- Carries one rotor of a folding quadcopter and houses its drive.
- Datum: rotor axis, underside of the pod; x toward the hinge, z up, mm.
- Hinge axis at x 74, 6.2 toward the body; swing 110°. The root lies between plates at z 0.7 and 8.7, with 6.2 mm bearing holes 2.1 deep in both.
- A sprung bump, 2.8 across, rides 6.8 from the hinge axis and must click at both ends.
- Motor: 8.5 × 20 can along x, axis z 6, front face x 9.6; 1.2 W of heat. The pinion on its shaft, 3.5 across, reaches in to x 4.55. Two 0.7 mm leads leave through the hinge.
- Rotor shaft: 2 mm, in two bushes 4.5 × 2, at z 2.2 and up to z 13.2. The crown wheel, 15.7 across, reaches down to z 7.2.
- Loads: 0.54 N thrust; 25 N toward the body at the pod when folded, stopped 10.4 from the hinge.
- A separate cover closes the underside and carries a leg under the pod. Five 1.2 mm thread-forming screws hold it from below: two at x 10.8, 6.4 to each side, joint at z 4.5; two beside the leg at x -2, 5.3 to each side, joint at z 3.1; one at x 45 on the centreline, joint at z 1.4.
- The pod's nose takes a guard's clip, in a notch 6.2 wide with its floor at z 3.6.
- 150,000 a year.

The squeeze sets the section. At the stop the arm bends with 25 N × 63 mm = 1.6 N m. There the root is only 7.6 mm high, so its side walls grow from 1.05 to 1.8 mm, which keeps the stress near 14 MPa. That suits ABS.

The arm is a channel open below, so motor, leads and cover all go in from one side and the mould needs no slides. Two ribs cradle the can, and a third stops its rear end. Three slots in the back let downwash cool it.

The pod is a 19.2 mm cup with a central tower. Six crush ribs grip each bush, so the fit does not hang on a close moulded bore. The hinge is a hollow 6 mm trunnion, slit on one side for the leads. Round it a cam rises 0.6 mm between two hollows, where the bump comes to rest.

The part in CadQuery (millimetres):

```python
"""Front left arm."""

import math
import cadquery as cq

SIDES = (-1, 1)  # left, right
THIN = 1.0
GAP = 0.2
LEAD_IN = 0.3
DRAFT, RIB_DRAFT, NO_DRAFT_TO = 1.0, 0.6, 3.0
BOSS_D = 3.2
SMALL_PILOT = 0.95
SHELF_Z = 37.4
FRONT_POD_Z, FRONT_DIP = 28.7, 1.5  # the front arms rise toward their pods
ARM_LENGTH, ARM_OFFSET, ARM_TOE, ELBOW, ELBOW_R, ARM_SWING = 74, 6.2, 4, 50, 9, 110
ARM_HALF, ARM_WALL, ROOT_H, STEP_FROM, STEP_TO, SLOPE_FROM, RIDGE, CREASE = 5.55, 1.05, 7.6, 52, 55.5, 12, 2.9, (51, 52.8)
ROOT_TOP = SHELF_Z - GAP - FRONT_POD_Z
TRUNNION_D = 6
TRUNNION_BORE = 3.4
TRUNNION_UP = 2.3
TRUNNION_DOWN = 2.3
ROOT_WALL = 1.8
CAM_RISE = 0.6
BUMP_R = 1.4
FINGER_DROP = 7
POD_D, POD_H, POD_NOSE, NOSE_H, NOSE_HALF, NOTCH_W, NOTCH_Z = 19.2, 13, 12, 6.6, 5.6, 6.2, 3.6
LUG_ANGLE, LUG_H, LUG_W, LUG_PROUD = 34, 10.6, 2.8, 0.7
EAR_X, EAR_Y, EAR_D, EAR_H, EAR_BOSS_D, EAR_BOSS_H = 10.8, 6.4, 4.4, 4.5, 2.9, 10
COVER_SCREW_X, COVER_WELL_H, LEG_SCREWS, LEG_BOSS_H = 45, 2.6, [(-2, s * 5.3) for s in SIDES], 6.6
GRIP_X = 36
GRIP_DEPTH = 4.4
LEAD_D = 0.7
LEAD_SQUEEZE = 0.14
MOTOR_D = 8.5
MOTOR_L = 20
MOTOR_X = 9.6
MOTOR_Z = 6
CRADLES = (15, 26)
AIR_IN = (17.6, 20.5, 23.4)
AIR_SLOT = (1.8, 5.4)
AIR_WAY = 4
WHEEL_Z = 13.2
BUSH_D = 4.5
BUSH_L = 2
BUSH_PROUD = 0.15
BUSH_PRESS = 0.06
CRUSH_RIBS = 6
CRUSH_RIB_W = 0.5
SINK = 0.04
WEB_Z, TOWER_D, TOWER_Z0, TOWER_Z1 = 3.1, 6.7, 2.3, WHEEL_Z - SINK - BUSH_PROUD


def tan(degrees):
    return math.tan(math.radians(degrees))


def polar(r, degrees):
    return cq.Vector(r * math.cos(math.radians(degrees)), r * math.sin(math.radians(degrees)), 0)


def both(half):
    """The corners of a symmetric plan, anticlockwise."""
    return [(x, -y, r) for x, y, r in half] + [(x, y, r) for x, y, r in reversed(half) if y]


def rect(x0, x1, y0, y1, r=0.0):
    (x0, x1), (y0, y1) = sorted((x0, x1)), sorted((y0, y1))
    return [(x0, y0, r), (x1, y0, r), (x1, y1, r), (x0, y1, r)]


def outline(corners, inset=0.0, z=0.0, least=0.3):
    """A closed wire through corners (x, y, radius), moved inward by inset."""
    points, bends = [cq.Vector(x, y, z) for x, y, _ in corners], []
    for k, point in enumerate(points):
        come = (point - points[k - 1]).normalized()
        go = (points[(k + 1) % len(points)] - point).normalized()
        turn = math.atan2(come.cross(go).z, come.dot(go))
        inward = cq.Vector(0, 0, 1).cross(come + go).normalized()
        corner = point + inward * (inset / math.cos(turn / 2))
        r = corners[k][2] and max(corners[k][2] - math.copysign(1, turn) * inset, least)
        run = r * abs(math.tan(turn / 2))
        middle = corner + inward * math.copysign(r / math.cos(turn / 2) - r, turn)
        bends.append((corner - come * run, middle, corner + go * run))
    edges = []
    for k, (a, middle, b) in enumerate(bends):
        following = bends[(k + 1) % len(bends)][0]
        if corners[k][2]:
            edges.append(cq.Edge.makeThreePointArc(a, middle, b))
        if (following - b).Length > 1e-5:
            edges.append(cq.Edge.makeLine(b, following))
    return cq.Wire.assembleEdges(edges)


def block(corners, z0, z1, draft=DRAFT, inset=0.0):
    """A prism that narrows from z0 toward z1; low ones need no draft."""
    base = outline(corners, inset, z0)
    if abs(z1 - z0) <= NO_DRAFT_TO or not draft:
        return cq.Workplane(obj=cq.Solid.extrudeLinear(base, [], cq.Vector(0, 0, z1 - z0)))
    end = outline(corners, inset + abs(z1 - z0) * tan(draft), z1)
    return cq.Workplane(obj=cq.Solid.makeLoft([base, end], True))


def turned(points):
    """A profile of (r, z) points, revolved about z."""
    return cq.Workplane("XZ").polyline(points).close().revolve(360, (0, 0), (0, 1))


def end_radius(d, z0, z1, draft):
    high = abs(z1 - z0)
    return d / 2 - high * tan(draft) * (high > NO_DRAFT_TO)


def peg(x, y, d, z0, z1, draft=RIB_DRAFT):
    """A round boss, or the pin of a hole, that is d across at z0 and narrows toward z1."""
    return turned([(0, z0), (d / 2, z0), (end_radius(d, z0, z1, draft), z1), (0, z1)]).translate((x, y, 0))


def spigot(x, y, d, z0, z1, draft=RIB_DRAFT, lead=LEAD_IN):
    """A peg with a lead-in chamfer on its end at z1."""
    end = end_radius(d, z0, z1, draft)
    shoulder = z1 - math.copysign(LEAD_IN, z1 - z0)
    return turned([(0, z0), (d / 2, z0), (end, shoulder), (end - lead, z1), (0, z1)]).translate((x, y, 0))


def bore(d, z0, z1):
    """The pin of a hole with a lead-in chamfer at its mouth, z0."""
    throat = z0 + math.copysign(LEAD_IN, z1 - z0)
    return turned([(0, z0), (d / 2 + LEAD_IN, z0), (d / 2, throat), (d / 2, z1), (0, z1)])


HINGE = cq.Vector(ARM_LENGTH, ARM_OFFSET, 0)
ELBOW_X = ARM_LENGTH - ARM_OFFSET / tan(ELBOW)
POD_NOSE_PLAN = both([(-POD_NOSE, 0, 10), (1.2 - POD_NOSE, NOSE_HALF, 5), (-4.6, 8.35, 0), (0, 8.35, 0)])


def at_hinge(body, angle):
    return body.rotate((0, 0, 0), (0, 0, 1), angle).translate(HINGE)


def arm_plan(start=6.0):
    mitre, tip, aside = ARM_HALF * tan(ELBOW / 2), HINGE + polar(ARM_HALF, ELBOW), polar(ARM_HALF, ELBOW + 90)
    right, left = tip - aside, tip + aside
    return [(start, -ARM_HALF, 0), (ELBOW_X + mitre, -ARM_HALF, ELBOW_R), (right.x, right.y, ARM_HALF), (left.x, left.y, ARM_HALF),
            (ELBOW_X - mitre, ARM_HALF, 1), (start, ARM_HALF, 0)]


def arm_half(z):
    return ARM_HALF - z * tan(DRAFT)


def arm_underside(x):
    return -FRONT_DIP * max(x - SLOPE_FROM, 0) / (STEP_FROM - SLOPE_FROM)


def above_arm(depth=0.0):
    """All above the arm's back, which twists from the level pod to a ridge on the inboard side, and steps down to the root."""
    root, wide = ROOT_TOP, 16
    rows = [
        (-20, POD_H - 0.2, POD_H - 0.2),
        (SLOPE_FROM - 2, POD_H - 0.2, POD_H - 0.2),
        (CREASE[0] - 0.7 * depth, root + 0.2, root + RIDGE),
        (CREASE[1] - 0.7 * depth, root, root),
        (100, root, root),
    ]

    def height(outer, inner, y):
        return (outer + inner) / 2 + (inner - outer) * y / (2 * ARM_HALF) - depth

    sections = [
        cq.Wire.makePolygon(
            [
                cq.Vector(x, -wide, height(outer, inner, -wide)),
                cq.Vector(x, wide, height(outer, inner, wide)),
                cq.Vector(x, wide, 30),
                cq.Vector(x, -wide, 30),
            ],
            close=True,
        )
        for x, outer, inner in rows
    ]
    return cq.Workplane(obj=cq.Solid.makeLoft(sections, True))


def below_arm(wide=40):
    low, root = arm_underside(STEP_FROM), ROOT_TOP - ROOT_H
    return (
        cq.Workplane("XZ", origin=(0, wide, 0))
        .polyline([(-60, -60), (-60, 0), (SLOPE_FROM, 0), (STEP_FROM, low), (STEP_TO + 0.5, root), (130, root), (130, -60)])
        .close()
        .extrude(2 * wide)
    )


def arm_body(inset=0.0):
    """The beam and root as one solid; with inset, the room inside, open below."""
    beam = block(arm_plan(MOTOR_X - ARM_WALL - GAP if inset else 6), -4, 16, inset=inset - 4 * tan(DRAFT))
    return beam.cut(above_arm(inset))


def root_flanks():
    """What thickens the walls of the low root between the step and the hub, and three webs that tie the trunnion to the hub."""
    inset, root = ARM_WALL / 2 - 4 * tan(DRAFT), ROOT_TOP
    flanks = (
        block(arm_plan(STEP_FROM), -4, 16, inset=inset)
        .cut(block(arm_plan(), -4, 16, inset=ROOT_WALL - 4 * tan(DRAFT)))
        .cut(peg(HINGE.x, HINGE.y, 2 * (arm_half(-4) - ARM_WALL - 0.05), -4, 16, DRAFT))
    )
    web = block(rect(TRUNNION_D / 2 - 0.4, ARM_HALF - 0.7, -1.05, 1.05), root - 0.5, root - ROOT_H + 0.5, RIB_DRAFT)
    for turn in (-70, 0, 70):
        flanks = flanks.union(at_hinge(web, ELBOW + turn))
    return flanks.cut(above_arm(ARM_WALL / 2)).cut(below_arm())


root, foot = ROOT_TOP, ROOT_TOP - ROOT_H
rests = [90 - ARM_TOE, 90 - ARM_TOE - ARM_SWING]  # where the detent's bump lies, folded and open
bump_radius = arm_half(root + GAP - FINGER_DROP) + 0.03 + BUMP_R - FINGER_DROP * tan(DRAFT)

# Beam, root and pod
arm = (
    arm_body()
    .cut(below_arm())
    .union(peg(0, 0, POD_D, 0, POD_H, DRAFT))
    .union(block(POD_NOSE_PLAN, 0, NOSE_H))
)
lug = block(rect(POD_D / 2 - 1, POD_D / 2 + LUG_PROUD, -LUG_W / 2, LUG_W / 2, 0.7), NOSE_H - 0.5, LUG_H)
for s in SIDES:
    arm = arm.union(peg(7.3, s * 5.4, 3, 0, POD_H - 0.4, DRAFT))
    arm = arm.union(lug.rotate((0, 0, 0), (0, 0, 1), 180 + s * LUG_ANGLE))

# Detent cam on the hub, between the two rests of the bump
cam = at_hinge(
    cq.Workplane(
        obj=cq.Solid.makeCone(
            arm_half(foot) + CAM_RISE, arm_half(root) + CAM_RISE, ROOT_H, cq.Vector(0, 0, foot), cq.Vector(0, 0, 1), ARM_SWING
        )
    ),
    rests[1],
)
for a in rests:
    bump = HINGE + polar(bump_radius, a)
    cam = cam.cut(peg(bump.x, bump.y, 2 * BUMP_R + 0.02, root + 0.1, foot - 0.1, DRAFT))
arm = arm.union(cam)

# Hollows: channel, room under the pod, well for the wheel
pod_room = turned([(0, -1), (POD_D / 2 - THIN - 0.1, -1), (POD_D / 2 - THIN - 0.1, 0), (POD_D / 2 - THIN - 0.15, WEB_Z), (0, WEB_Z)])
arm = (
    arm.cut(arm_body(ARM_WALL))
    .union(root_flanks())
    .cut(pod_room)
    .cut(block(POD_NOSE_PLAN, -0.5, NOTCH_Z - THIN - 0.1, 0, THIN + 0.1))
    .cut(peg(0, 0, POD_D - 2 * THIN - 0.5, POD_H + 0.1, WEB_Z + THIN, 1.5))
)

# Notch for a guard's clip, with a step at its back
notch = (
    block(rect(-POD_NOSE - 1, -7, -NOTCH_W / 2, NOTCH_W / 2), NOSE_H + 0.01, NOTCH_Z + 0.02)
    .cut(peg(0, 0, POD_D + 0.1, NOTCH_Z, NOSE_H + 0.1, DRAFT))
    .cut(peg(0, 0, POD_D + 1.6, NOTCH_Z, NOSE_H - 0.6))
)
arm = arm.cut(notch)

# bosses for the screws beside the leg
for x, y in LEG_SCREWS:
    arm = arm.union(peg(x, y, EAR_BOSS_D, WEB_Z + THIN, LEG_BOSS_H))
    arm = arm.cut(peg(x, y, SMALL_PILOT, WEB_Z, LEG_BOSS_H, 0))

# Tower: each bush is pressed between crush ribs onto a shoulder, where the shaft's head and the wheel shut it in
arm = arm.union(peg(0, 0, TOWER_D + GAP, WEB_Z + 0.5, TOWER_Z1, 1.3)).union(peg(0, 0, TOWER_D, WEB_Z + 0.5, TOWER_Z0))
for z, way in ((TOWER_Z0, 1), (TOWER_Z1, -1)):
    deep = way * (BUSH_L - BUSH_PROUD)
    ribs = (
        cq.Workplane("XY", origin=(0, 0, z))
        .polarArray(BUSH_D / 2, 0, 360, CRUSH_RIBS)
        .rect(1, CRUSH_RIB_W)
        .extrude(deep)
    )
    seat = (
        cq.Workplane("XY", origin=(0, 0, z))
        .circle(BUSH_D / 2 + 0.05)
        .extrude(deep)
        .cut(ribs)
        .union(cq.Workplane("XY", origin=(0, 0, z)).circle((BUSH_D - BUSH_PRESS) / 2).extrude(deep))
    )
    arm = arm.cut(seat).cut(bore(BUSH_D - 0.1, z, z + way))
pinion_slot = block(rect(TOWER_D / 2 + 0.9, MOTOR_X + 1, -2.1, 2.1), -1, MOTOR_Z + 2, RIB_DRAFT)
arm = arm.cut(peg(0, 0, BUSH_D - 0.7, TOWER_Z1, TOWER_Z0)).cut(pinion_slot)

# Motor cradles, end stop, the rib that grips the leads and the cover's boss, all hanging from the back
near, far = [block(rect(x - 0.55, x + 0.55, -4.9, 4.9), POD_H, MOTOR_Z + 0.1, RIB_DRAFT) for x in CRADLES]
motor = cq.Workplane("YZ", origin=(MOTOR_X, 0, MOTOR_Z)).circle(MOTOR_D / 2).extrude(MOTOR_L)
joint = arm_underside(COVER_SCREW_X) + COVER_WELL_H
hanging = (
    near.union(far)
    .cut(motor)
    .union(block(rect(MOTOR_X + MOTOR_L + 0.05, MOTOR_X + MOTOR_L + 1.15, -4.9, 4.9), POD_H, MOTOR_Z + 2.2, RIB_DRAFT))
    .cut(block(rect(MOTOR_X, MOTOR_X + MOTOR_L + 2, -AIR_WAY / 2, AIR_WAY / 2), MOTOR_Z, POD_H + 1))
    .union(block(rect(GRIP_X - 0.6, GRIP_X + 0.6, -4.9, 4.9), POD_H, root - GRIP_DEPTH + (LEAD_D - LEAD_SQUEEZE) / 2))
    .union(spigot(COVER_SCREW_X, 0, BOSS_D - 0.1 + 2 * (POD_H - joint) * tan(DRAFT), POD_H, joint, DRAFT, 0.2))
    .cut(peg(COVER_SCREW_X, 0, SMALL_PILOT, joint, joint + 4.6, 0))
    .cut(above_arm(ARM_WALL / 2))
)
arm = arm.union(hanging)
for x in AIR_IN:
    slot = rect(x - AIR_SLOT[0] / 2, x + AIR_SLOT[0] / 2, -AIR_SLOT[1] / 2, AIR_SLOT[1] / 2, 0.6)
    arm = arm.cut(block(slot, POD_H - NO_DRAFT_TO + 0.5, POD_H + 0.5, 0))

# Screw bosses on both flanks, over the cover's ears
for s in SIDES:
    arm = arm.cut(block(rect(EAR_X - EAR_D / 2 - 0.2, EAR_X + EAR_D / 2 + 0.2, s * 4, s * (EAR_Y + 3)), -0.1, EAR_H))
for s in SIDES:
    pad = rect(EAR_X - EAR_BOSS_D / 2, EAR_X + EAR_BOSS_D / 2, s * (ARM_HALF - 0.8), s * (EAR_Y + EAR_BOSS_D / 2))
    arm = arm.union(block([(x, y, EAR_BOSS_D / 2 * (abs(y) > EAR_Y)) for x, y, _ in pad], EAR_H, EAR_BOSS_H))
    arm = arm.cut(peg(EAR_X, s * EAR_Y, SMALL_PILOT, EAR_H, EAR_BOSS_H - THIN, 0))

# Hollow trunnion, slit for the leads
slit = block(rect(-TRUNNION_D / 2 - 0.4, 0, -1.1, 1.1), foot - TRUNNION_DOWN - 0.1, root - ARM_WALL - 0.3)
arm = (
    arm.union(spigot(HINGE.x, HINGE.y, TRUNNION_D + 2 * (ROOT_H - 0.5) * tan(RIB_DRAFT), root - 0.5, foot - TRUNNION_DOWN))
    .union(spigot(HINGE.x, HINGE.y, TRUNNION_D, root - 0.5, root + TRUNNION_UP))
    .cut(peg(HINGE.x, HINGE.y, TRUNNION_BORE + 0.25, foot - TRUNNION_DOWN - 0.1, root + TRUNNION_UP + 0.1))
    .cut(at_hinge(slit, ELBOW))
)

result = arm.mirror("XZ")
```
